Under a 3 kW laser hardening head, something has to stop the light and heat that the work throws back. The head is 96 x 70 mm, centred on the beam, and its underside is 52 mm above this part; the beam leaves it through a 36 mm opening and narrows on its way down. The only support is the end of a 10 mm post, 63 mm from the beam's axis toward one of the head's short sides, with an M5 thread 12 mm deep. An air nozzle on the same post reaches 75 mm from the beam's axis and must be covered too. The work glows at 900 to 1,400 °C some 165 mm below. 150 are needed a year.

Copper suits this place: it reflects most of the laser's infrared light and quickly spreads the heat that it does absorb. A flat plate is enough, so it is laser-cut from 4.76 mm sheet and tumbled, with no paint to burn.

It measures 139 x 110 mm. That covers the head with 16 mm to spare on one side, 27 mm on the post's side and 20 mm at front and back, and it reaches as far as the nozzle. The beam's hole is 54 mm, 9 mm larger all round than the opening above, so a beam that narrows can't touch its edge.

One 5.5 mm hole takes the post's screw. The plate weighs 0.55 kg and hangs from that screw alone, so friction under the screw's head keeps it from turning; a knock can shift it. A turn of 8° about the post uses up the hole's 9 mm, and copper in the beam would throw the laser's light back at the head. So before each day's work and after any knock, with the laser and the robot that carries the head locked off and the plate cool, see that the hole is centred under the head's opening; if it isn't, turn the plate back and tighten the screw.

CAD program (FreeCAD, mm):

```python
"""Shield."""

import FreeCAD as App
import Part
from FreeCAD import Vector

CLEARANCE = {3: 3.4, 4: 4.5, 4.2: 4.8, 5: 5.5, 6: 6.6, 8: 9, 10: 11, 12: 13.5, 16: 17.5}
POST_X = 63
SHIELD, SHIELD_T, SHIELD_HOLE = (-64, 75, 55), 4.76, 54

x0, x1, y1 = SHIELD
shield = Part.makeBox(x1 - x0, 2 * y1, SHIELD_T, Vector(x0, -y1, 0))
upright = [e for e in shield.Edges if e.BoundBox.ZLength > SHIELD_T / 2]
shield = shield.makeFillet(4, upright)

shield = shield.cut(Part.makeCylinder(SHIELD_HOLE / 2, SHIELD_T + 2, Vector(0, 0, -1)))
shield = shield.cut(Part.makeCylinder(CLEARANCE[5] / 2, SHIELD_T + 2, Vector(POST_X, 0, -1)))

result = shield
Part.show(result)
```
